Eight of these per brake, 16,000 a year, join a 2 mm ring spring to two steel discs, four to each disc.
- Holes are 12.2 mm in spring and disc. One disc is 11.5 thick with a 24 mm countersink at 90°, the other 11 thick with a 23 mm one, both on the side away from the spring. One rivet should suit both.
- In the 11.5 disc the countersunk side is a friction face that wears. Nothing may come within 1 mm of it when new.
- On the spring's free side each rivet has a 22 mm hole in the opposite disc, at least 11 deep, and must move there without touching.
- Each carries up to 1,310 N sideways, in both directions, and must have no play.

Play is the main concern, so the shank is solid where it passes through the spring. It goes in at 11.9, and a press upsets the tail until the shank swells to 12.2 and fills both holes. That calls for soft steel: C10C, cold headed, which also suits 16,000 a year, and zinc plated.

As set, the tail is 18 across and 4.5 high. It spreads the clamping on the thin spring and keeps 2 mm from the 22 mm hole. The 90° head is only 20 across, so it sits deep in either countersink: 1.5 mm below the friction face, 1 mm below the other disc's back. It is dished, with a hollow 8 across, and rests on a snap of the same shape during upsetting. The hollow ends 2.6 mm short of the spring, so the shear plane is full: 1,310 / 117 = 11 N/mm². Bearing on the spring is 54 N/mm².

CAD program (FreeCAD, mm):

```python
"""Rivet. As set: the head lies in its countersink, below the wearing face, and the tail is upset flat on the spring at z = 0."""

import FreeCAD as App
import Part
from FreeCAD import Vector

EDGE = 0.5
ARMATURE_T = 11.5
SPRING_T = 2
RIVET_HOLE = 12.2
TAIL_D = 18
TAIL_H = 4.5
SINK_D, HEAD_D, HEAD_RIM = 24, 20, 1  # the countersink, and the dished head that the header forms
HOLLOW_D, HOLLOW_DEPTH, HOLLOW_POINT = 8, 2, 1
THROAT_Z = SPRING_T + ARMATURE_T - (SINK_D - RIVET_HOLE) / 2  # from the upset tail to where the head begins
RIM_Z, HOLLOW_Z = THROAT_Z + (HEAD_D - RIVET_HOLE) / 2, THROAT_Z - HOLLOW_DEPTH


def rivet_head():
    """The corners (r, z) of the dished countersunk head, from its rim to the axis."""
    return [(HEAD_D / 2, RIM_Z), (HEAD_D / 2, RIM_Z + EDGE), (HEAD_D / 2 - HEAD_RIM, RIM_Z + EDGE),
            (HOLLOW_D / 2, THROAT_Z + EDGE), (HOLLOW_D / 2, HOLLOW_Z), (0, HOLLOW_Z - HOLLOW_POINT)]


section = [(0, -TAIL_H), (TAIL_D / 2 - EDGE, -TAIL_H), (TAIL_D / 2, -TAIL_H + EDGE), (TAIL_D / 2, 0),
           (RIVET_HOLE / 2, 0), (RIVET_HOLE / 2, THROAT_Z), *rivet_head()]
profile = Part.makePolygon([Vector(r, 0, z) for r, z in section + section[:1]])
rivet = Part.Face(profile).revolve(Vector(0, 0, 0), Vector(0, 0, 1), 360)

result = rivet
Part.show(result)
```
